Design the body of a snap-in RJ45 jack. Datum: x rearward from the plug face, z up from the nose's underside, y from centre; mm.

- Panel: 1.5 thick, opening 14.7 x 19.3, face 14.5 x 16. Fitted from behind, finger release.
- Port: 11.9 x 6.8, floor z 5.5, depth 8.5. Tab slots 6.3 and 4.06 wide, 1.5 and 2.6 above the roof; catch at x 2.4.
- Board, from behind: z 1.3 to 2.3, 13.9 wide, ending x 29.7; 11.4 wide from x 4.9 to 12.6. Its bar is 11.55 wide, top z 4.35.
- Eight contacts: 0.48 wide (loops 0.65), pitch 1.02, loops from x 1.25, arms rising 21.5° to x 9.4, z 7.4.
- Terminal block: cheeks y ±6.95; barbs to y ±7.9, x 25.6-28, z 3.15-4.15; tenons from x 28.9, z -0.75 to 0.25.

Loads: 50 N cord pull; 150 N punch on a bench. V-0. 2,000,000 yearly.

The body needs a springy latch and a stiff seat for the board, so I mould it in V-0 ABS, drawn along the plug axis with a slide at each side.

A fixed lug and a latch hook stand 1.7 ahead of the flanges, which suits the 1.5 panel. The latch has about 16.8 from root to hook; at 1.8 of travel its strain is about 1.6 percent. Runners beside it stop the jack sinking off its lug, and with the foot they take the punch on a bench.

The board lies on level shelves 12.5 apart, 0.7 under each edge. Comb slots of 0.58 guide the contacts, with tapered mouths to lead them in.

Slits free the tray walls above the board, so they spring 0.65 over the barbs at about 1 percent strain. Windows then lock the barbs. Cores above the port keep the upper corners from sinking.

The model, in CadQuery:

```python
"""Housing."""

from math import cos, radians, tan
import cadquery as cq

DRAFT = 0.5
LEAN = tan(radians(DRAFT))
PLAY, ROOM = 0.1, 0.3  # clearances: between two mouldings, and where several sizes add up
NOSE_W, NOSE_H, NOSE_L = 14.5, 16, 12.3
WIDTH, FLANGE_X, FLANGE_TOP, FLANGE_R = 16.6, 9.8, 15.9, 0.6
CATCH_X = 8.1  # lug and hook bear on the panel here
LUG_X, LUG_W, LUG_TOP, LUG_LAND = 6, 9.4, 17.2, 0.6
PAD_W, PAD_TOP = 10.8, 16.2
DIMPLE_X, DIMPLE, DIMPLE_DEPTH = 10.8, 1.7, 0.2
TRAY_X, KEEL_X, KEEL_Z = 29.9, 17, -1.8
HOOK_X, HOOK_Z, HOOK_W = 5.3, -4.6, 9.8
RUNNER_X, RUNNER_Y, RUNNER_Z, RUNNER_LAND = 8.3, 5.1, -2.8, 0.5  # two ribs stand on the opening's lower edge, so that the lug stays hooked
ARM_Z, WING_Z, ARM_W, ARM_T, ROOT_X, ROOT_T, ROOT_GAP = -3.4, -3, 8.2, 1.25, 25, 1.65, 0.8  # latch arm and its root
WALL, TRAY_W, TRAY_TOP, FLOOR_Z, FLOOR_T = 1, 14.5, 5.3, 0.45, 1.2  # inside of the tray
BELLY_Z = FLOOR_Z - FLOOR_T
SHELF_W, FOOT_W = 12.5, 13.6  # between the shelves that carry the board, and over the foot below them
SLIT_X, SLIT_H = 17.5, 0.7  # frees the upper side walls as snap arms
BARB_X = 28
BARB_L = 2.4
BARB_Z = 3.15
BARB_H = 1
TENON_X, TENON_Y, TENON_Z, TENON_H = 28.9, 7.2, -0.75, 1
PORT_W, PORT_H, PORT_Z, PORT_DEPTH = 11.9, 6.8, 5.5, 8.5
KEY_W, KEY_H, TAB_W, TAB_H, KEY_X = 6.3, 1.5, 4.06, 2.6, 2.4
PITCH = 1.02
PIN_Y = {pin: (pin - 4.5) * PITCH for pin in range(1, 9)}
FRONT_T, STOP_T, WELL_W, WELL_Z, BAY_W, BAY_TOP = 1.1, 1.8, 8.3, 0.85, 11.8, 4.5
COMB_X, COMB_Z, COMB_SLOT, COMB_MOUTH = 9.5, 5.85, 0.58, 0.7  # the teeth reach below the springs' lowest travel
CORE_X, CORE_W = 1.5, 1.6
EDGE_R = 0.3
BEVEL = 0.3
BOARD_Z = 1.3
TONGUE_X = 4.9
SPRING_T = 0.5
BEND_R = 1
SLOPE = 21.5
LOOP_X = 2.75
LOOP_Z = 3.3
BEND_OUT = BEND_R + SPRING_T


def arm_top(x):
    """Height of a spring's upper face at x, which the roof of its comb slot follows."""
    return LOOP_Z + BEND_OUT / cos(radians(SLOPE)) + (x - LOOP_X) * tan(radians(SLOPE))


def band(plane, width, z0, z1):
    """A centred rectangle from z0 to z1, on a plane across x."""
    return cq.Workplane(plane).center(0, (z0 + z1) / 2).rect(width, z1 - z0)


def drafted(x0, x1, width, z0, z1):
    """A prism along x that has this section at x0 and narrows toward x1."""
    plane = cq.Plane((x0, 0, 0), (0, x1 - x0, 0), (x1 - x0, 0, 0))
    return band(plane, width, z0, z1).extrude(abs(x1 - x0), taper=DRAFT)


def make_port():
    """The room for the plug, nominal at its back wall, with the stepped notch for its tab."""
    grow, roof = LEAN * PORT_DEPTH, PORT_Z + PORT_H
    return (
        drafted(0, PORT_DEPTH, PORT_W + 2 * grow, PORT_Z - grow, roof + grow)
        .union(band("YZ", KEY_W, PORT_Z + 1, roof + KEY_H).extrude(KEY_X))
        .union(band("YZ", TAB_W, PORT_Z + 1, roof + TAB_H).extrude(KEY_X))
    )


def make_latch():
    """The cantilever with its ramped hook, narrowed behind and above the hook to pass between the runners."""
    bend = ROOT_GAP / 2
    latch = (
        cq.Workplane("XZ")
        .moveTo(CATCH_X - LUG_LAND, HOOK_Z)
        .lineTo(CATCH_X, HOOK_Z)
        .lineTo(CATCH_X, ARM_Z)
        .lineTo(TRAY_X, BELLY_Z - ROOT_GAP - ROOT_T)
        .lineTo(TRAY_X, BELLY_Z)
        .lineTo(ROOT_X, BELLY_Z)
        .lineTo(ROOT_X, BELLY_Z - bend)
        .threePointArc(
            (ROOT_X - bend + bend * cos(radians(45)), BELLY_Z - bend - bend * cos(radians(45))),
            (ROOT_X - bend, BELLY_Z - ROOT_GAP),
        )
        .lineTo(HOOK_X, ARM_Z + ARM_T)
        .lineTo(HOOK_X, ARM_Z + ARM_T - EDGE_R)
        .sagittaArc((CATCH_X - LUG_LAND, HOOK_Z), -EDGE_R / 2)
        .close()
        .extrude(HOOK_W / 2, both=True)
    )
    for x, z in ((HOOK_X, WING_Z), (CATCH_X, HOOK_Z)):
        wing = (
            cq.Workplane("XY", origin=(0, 0, z))
            .polyline([(x, ARM_W / 2 - LEAN * (ROOT_X - x)), (ROOT_X, ARM_W / 2), (ROOT_X, HOOK_W), (x, HOOK_W)])
            .close()
            .extrude(-z)
        )
        latch = latch.cut(wing).cut(wing.mirror("XZ"))
    return latch


grow = LEAN * (NOSE_L - FLANGE_X / 2)
port, latch = make_port(), make_latch()

# Flanges and tray
housing = (
    cq.Workplane("XZ")
    .polyline([(FLANGE_X, 0), (KEEL_X, KEEL_Z), (TRAY_X, KEEL_Z), (TRAY_X, TRAY_TOP),
               (NOSE_L, TRAY_TOP), (NOSE_L, FLANGE_TOP), (FLANGE_X, FLANGE_TOP)])
    .close()
    .extrude(WIDTH / 2, both=True)
    .edges("|Y").edges(">Z").edges("<X")
    .fillet(FLANGE_R)
)
front = TRAY_W / 2 - LEAN * (TRAY_X - NOSE_L)
shelves = (  # level shelves, on which the board bears under the punch tool
    cq.Workplane("XY", origin=(0, 0, BOARD_Z))
    .polyline([(NOSE_L, -front), (TRAY_X, -TRAY_W / 2), (TRAY_X, TRAY_W / 2), (NOSE_L, front)])
    .close()
    .extrude(TRAY_TOP)
)
housing = (
    housing.cut(shelves)
    .cut(drafted(TRAY_X, NOSE_L, SHELF_W, FLOOR_Z, TRAY_TOP))
    .cut(drafted(FLANGE_X, ROOT_X, TRAY_W, HOOK_Z, BELLY_Z + LEAN * (ROOT_X - FLANGE_X)))  # room for the latch, up to a cross beam
)

# Nose, nominal halfway to the flanges, with its pad, gate dimple and fixed lug
pad = cq.Workplane("XY", origin=(CATCH_X, 0, PAD_TOP - WALL)).box(NOSE_L - CATCH_X, PAD_W, WALL, centered=(False, True, False))
dimple = (
    cq.Workplane("XY", origin=(DIMPLE_X, 0, PAD_TOP - DIMPLE_DEPTH))
    .box(DIMPLE, DIMPLE, WALL, centered=(True, True, False))
    .edges("|Z").fillet(EDGE_R)
    .faces("<Z").edges().chamfer(DIMPLE_DEPTH)
)
lug = (
    cq.Workplane("XZ")
    .polyline([(LUG_X, NOSE_H), (CATCH_X, NOSE_H), (CATCH_X, LUG_TOP), (CATCH_X - LUG_LAND, LUG_TOP)])
    .close()
    .extrude(LUG_W / 2, both=True)
)
lug_bevel = (
    cq.Workplane("YZ", origin=(CATCH_X, 0, 0))
    .polyline([(LUG_W / 2, PAD_TOP), (LUG_W / 2, LUG_TOP), (LUG_W / 2 - BEVEL, LUG_TOP)])
    .close()
    .extrude(LUG_X - CATCH_X)
)
housing = (
    housing.union(drafted(NOSE_L, 0, NOSE_W + 2 * grow, -grow, NOSE_H + grow))
    .union(pad)
    .cut(dimple)
    .union(lug)
    .cut(lug_bevel)
    .cut(lug_bevel.mirror("XZ"))
)

# Latch, and a runner on each side of it; runners and foot take the punch tool's blow on a bench
spread = LEAN * (ROOT_X - RUNNER_X)
runner = (
    cq.Workplane("XY", origin=(0, 0, RUNNER_Z))
    .polyline([(RUNNER_X, RUNNER_Y), (ROOT_X, RUNNER_Y - spread), (ROOT_X, RUNNER_Y + WALL + spread), (RUNNER_X, RUNNER_Y + WALL)])
    .close()
    .extrude(PLAY - RUNNER_Z)
)
runner_bevel = (
    cq.Workplane("YZ", origin=(RUNNER_X, 0, 0))
    .polyline([(RUNNER_Y + RUNNER_LAND, RUNNER_Z), (RUNNER_Y + WALL + ROOM, RUNNER_Z), (RUNNER_Y + WALL + ROOM, KEEL_Z)])
    .close()
    .extrude(ROOT_X - RUNNER_X)
)
foot = (  # the root widens to a foot under the shelves
    cq.Workplane("XY", origin=(ROOT_X, 0, BELLY_Z - ROOT_GAP - ROOT_T))
    .box(TRAY_X - ROOT_X, FOOT_W, ROOT_GAP + ROOT_T, centered=(False, True, False))
)
housing = (
    housing.union(latch)
    .union(runner)
    .union(runner.mirror("XZ"))
    .cut(runner_bevel)
    .cut(runner_bevel.mirror("XZ"))
    .union(foot)
)

# Port; from the rear: room for the plug's tab, board bay, spring well and comb
housing = (
    housing.cut(port)
    .cut(drafted(NOSE_L, KEY_X, KEY_W + 2 * LEAN * (NOSE_L - KEY_X), arm_top(COMB_X) + FLOOR_T, PORT_Z + PORT_H + TAB_H + LEAN * (NOSE_L - KEY_X)))
    .cut(drafted(NOSE_L, PORT_DEPTH + STOP_T, PORT_W, PORT_Z, PORT_Z + PORT_H))
    .cut(drafted(NOSE_L, COMB_X, WELL_W, PORT_Z, arm_top(COMB_X) + FLOOR_T + ROOM))
    .cut(drafted(NOSE_L, FRONT_T, BAY_W, BOARD_Z - LEAN * (NOSE_L - TONGUE_X), BAY_TOP))
    .cut(drafted(NOSE_L, FRONT_T, WELL_W, WELL_Z, COMB_Z))
)
for y in PIN_Y.values():
    slot = (
        cq.Workplane("XZ", origin=(0, y, 0))
        .polyline([(PORT_DEPTH, PORT_Z), (COMB_X, PORT_Z), (COMB_X, arm_top(COMB_X)), (PORT_DEPTH, arm_top(PORT_DEPTH))])
        .close()
        .extrude(COMB_SLOT / 2, both=True)
    )
    housing = housing.cut(slot)

# the teeth rise with the springs, and taper to lead them in
comb_half = len(PIN_Y) * PITCH / 2
outline = [(comb_half, COMB_Z - WALL), (-comb_half, COMB_Z - WALL), (-comb_half, COMB_Z)]
for y in PIN_Y.values():
    outline += [
        (y - COMB_MOUTH / 2, COMB_Z),
        (y - COMB_SLOT / 2, COMB_Z + BEVEL),
        (y + COMB_SLOT / 2, COMB_Z + BEVEL),
        (y + COMB_MOUTH / 2, COMB_Z),
    ]
outline.append((comb_half, COMB_Z))
comb = cq.Solid.extrudeLinear(
    cq.Wire.makePolygon([cq.Vector(PORT_DEPTH, y, z) for y, z in outline], close=True),
    [],
    cq.Vector(COMB_X - PORT_DEPTH, 0, (COMB_X - PORT_DEPTH) * tan(radians(SLOPE))),
)
housing = housing.cut(cq.Workplane(obj=comb))

# Cores that keep the upper corners of the nose from sinking
core = drafted(NOSE_L, CORE_X, CORE_W, PORT_Z + PORT_H + FLOOR_T, PORT_Z + PORT_H + TAB_H)
for side in (-1, 1):
    housing = housing.cut(core.translate((0, side * (PORT_W - CORE_W) / 2, 0)))

# Snap arms: a slit under each side wall and a window for the block's barb; below them, a notch for its tenon
slit = (
    cq.Workplane("XZ")
    .center(TRAY_X, BOARD_Z + SLIT_H / 2)
    .slot2D(2 * (TRAY_X - SLIT_X), SLIT_H)
    .extrude(WIDTH / 2, both=True)
)
window = (
    cq.Workplane("XZ")
    .center(BARB_X - BARB_L / 2, BARB_Z + BARB_H / 2)
    .rect(BARB_L + 2 * PLAY, BARB_H + ROOM)
    .extrude(WIDTH / 2, both=True)
)
notches = (
    cq.Workplane("XY", origin=(0, 0, TENON_Z + TENON_H / 2))
    .pushPoints([(TRAY_X, side * WIDTH / 2) for side in (-1, 1)])
    .box(2 * (TRAY_X - TENON_X + 2 * PLAY), WIDTH - 2 * TENON_Y + 2 * ROOM, TENON_H + 2 * PLAY)
)
housing = housing.cut(slit).cut(window).cut(notches)

result = housing
```
